Behind a small hatch at the rear of an outdoor robot lie its main switch and a key. Staff must open it by hand, without tools, and rain must stay out. This part is the removable cover.

It drops into a square window of 138 mm with 1.5 mm corners, in a frame 3 mm thick. Behind it, a magnetic rubber seal, 134 mm square and 1.5 mm thick, is glued to its back and clings to the steel wall. An eye for a lanyard is glued on too. At the middle of the window's lower edge the frame has a notch for a fingernail, 24 mm wide and 2 mm deep, and the seal is cut back by 3.5 mm over the same width at the middle of each side. The cover should end flush with the frame and come out when its lower edge is lifted. It sees sun, rain and -19 to 55 °C. 40 are made a year.

The seal does both the holding and the sealing, so the cover can be a plain plate: 1.5 mm 5052, laser-cut to 135 mm square. With the 1.5 mm seal behind it, it ends level with the 3 mm frame.

The plate is 3 mm smaller than its window. The gap of 1.5 mm all round lets it tilt out and still hides the seal, which is 1 mm smaller. At the notch a fingernail has 3.5 mm of room below the plate's edge and reaches 4 mm behind it, so the plate needs no grip of its own. Its corners have the window's radius of 1.5 mm.

There are no holes. Seal and lanyard eye are glued to the back, so water has no way through the plate. Aluminium doesn't rust where a fingernail or key scratches the paint. It needn't be magnetic, since the seal grips the steel wall. Tumbling breaks the edges before powder coating.

The part in FreeCAD (millimetres):

```python
"""Hatch panel."""

import FreeCAD as App
import Part
from FreeCAD import Vector

SHEET_T = 1.5
HATCH_WINDOW = 138

size = HATCH_WINDOW - 3
panel = Part.makeBox(size, size, SHEET_T, Vector(-size / 2, -size / 2, 0))

# the four upright corner edges
corners = [e for e in panel.Edges if abs(e.CenterOfMass.z - SHEET_T / 2) < 1e-6]
result = panel.makeFillet(1.5, corners)
Part.show(result)
```
